At the end far from the handle, this insulating rotor turns the last pole's contacts by 90 degrees and shows their position outside. From the pole's middle plane, the drive side has a housing bore of 29 mm to 11 mm, a 22.1 mm bore from there to 13.2 mm, then an oblong socket, 14.6 x 12.6 mm, from 13.5 to 23 mm. On the other side the 29 mm bore again ends at 11 mm, and a 23.2 mm bore leads out to 26.5 mm. From there a sunk steel bracket, 2 mm thick and with a 24 mm hole, reaches to the body's end at 28.5 mm. Four copper blades cross the axis: two pairs, 16.1 mm wide together and 10.4 mm over their backs when closed, with a bowed spring behind each pair. A locator's ears, 20.2 mm apart, grip the hub. If a contact sticks, the drive delivers 18 N m at 690 V; yearly need is 30,000.

The drive torque calls for long glass fibres and the voltage for an insulator: SMC, compression moulded along the cross opening. Everything then forms in two mould halves without a side core.

- The opening is 16.2 x 14.5 mm. It guides the blades and leaves about 2 mm behind each pair for its spring, which snaps over a small pip.
- The hub is 28 mm in diameter with flats 20 mm apart for the locator's ears.
- The spigot is 14.5 x 12.5 mm and sees about 36 MPa in shear at 18 N m. It stands on a corner, so that all four flats slope away from the parting line and release.
- A 23 mm journal runs out flush with the body's end. A slot 5 mm wide and 7 mm deep lies parallel to the blades and shows their position. No drive passes here, so two pockets core the journal.

CAD program (CadQuery, mm):

```python
"""End rotor. The last pole's rotor, whose slotted end shows in the far bracket."""

import cadquery as cq
from math import atan2, degrees, radians, tan

DRAFT = 0.5
PLAY = 0.3
FIT = 0.1
PITCH = 44
BODY_L = 145
END_L = BODY_L / 2 - PITCH
HUB_BORE = 29
HUB_DEEP = 11
END_D, SLOT_W = 23, 5
HUB_D, HUB_END, JOURNAL = 28, HUB_DEEP - PLAY, 21.8
SPIGOT, KEY_R, SOCKET_AT, SOCKET_DEEP, END_GAP = (14.5, 12.5), 1.5, 13.5, 9.5, 0.5
OPENING_W, OPENING_H, HUB_FLATS, SLOT_DEEP, PIP_D, PIP_H = 16.2, 14.5, 20, 7, 2, 0.4


def patch(x0, x1, y0, y1, r=0):
    s = cq.Sketch().push([((x0 + x1) / 2, (y0 + y1) / 2)]).rect(x1 - x0, y1 - y0).reset()
    return s.vertices().fillet(r).reset() if r else s


def oblong(size, angle=0):
    """A drive key that can't be fitted a quarter turn out, so that the handle tells the truth."""
    return cq.Sketch().rect(size[0], size[1], angle).vertices().fillet(KEY_R).reset()


def rotor_step(d, z0, z1):
    """A length of rotor, its ends drafted along the cross opening."""
    rise = HUB_D * tan(radians(DRAFT))
    slab = (
        cq.Workplane("XZ")
        .workplane(offset=-HUB_D)
        .polyline([
            (0, z0), (HUB_D, z0 + rise), (HUB_D, z1 - rise),
            (0, z1), (-HUB_D, z1 - rise), (-HUB_D, z0 + rise),
        ])
        .close()
        .extrude(2 * HUB_D)
    )
    return cq.Workplane("XY").cylinder(2 * PITCH, d / 2).rotate((0, 0, 0), (0, 0, 1), 90).intersect(slab)


def cut_sides(part, x, outline):
    """Cut an outline into both sides, from x outwards, with draft."""
    tool = cq.Workplane("YZ", origin=(x, 0, 0)).placeSketch(outline).extrude(HUB_D, taper=-DRAFT)
    return part.cut(tool).cut(tool.rotate((0, 0, 0), (0, 0, 1), 180))


def spigot_outline():
    """It stands on a corner, so that all four flats leave the mould."""
    return oblong(SPIGOT, degrees(atan2(*[side - 2 * KEY_R for side in SPIGOT])))


def rotor_body(hub_from):
    """The hub for one pole's blades, its journal, and the tapered spigot by which it is driven."""
    root, tip = SOCKET_AT - END_GAP - PLAY, SOCKET_AT + SOCKET_DEEP - END_GAP
    spigot = (
        cq.Workplane("XY", origin=(0, 0, root))
        .placeSketch(spigot_outline())
        .extrude(tip + FIT - root, taper=DRAFT)
    )
    reach = JOURNAL / 2 - 1
    p = (
        rotor_step(HUB_D, hub_from, HUB_END)
        .union(rotor_step(JOURNAL, 0, SOCKET_AT - END_GAP))
        .union(spigot)
        .edges(cq.selectors.BoxSelector((-reach, -reach, root), (reach, reach, root + 1), boundingbox=True))
        .fillet(0.4)
        .faces(">Z")
        .edges()
        .chamfer(0.5)
        .intersect(rotor_step(HUB_BORE, -PITCH, tip))
    )
    p = cut_sides(p, 0, patch(-OPENING_W / 2, OPENING_W / 2, -OPENING_H / 2, OPENING_H / 2, 0.5))
    # flats for the locator's ears
    p = cut_sides(p, HUB_FLATS / 2, patch(-HUB_D, HUB_D, -OPENING_H / 2 - PLAY, OPENING_H / 2 + PLAY))
    # pips over which the contact springs snap
    pip = (
        cq.Workplane("XY", origin=(0, 0, -OPENING_H / 2 - FIT))
        .circle(PIP_D / 2)
        .extrude(PIP_H + FIT, taper=5)
    )
    return p.union(pip).union(pip.rotate((0, 0, 0), (1, 0, 0), 180))


p = rotor_body(-HUB_END).union(rotor_step(END_D, -END_L, 1 - HUB_END))
p = cut_sides(p, 0, patch(-SLOT_W / 2, SLOT_W / 2, -PITCH, SLOT_DEEP - END_L, 0.5))
p = cut_sides(p, 2.5, patch(-6, 6, -17.5, -13, 1.5))  # coring

result = p
```
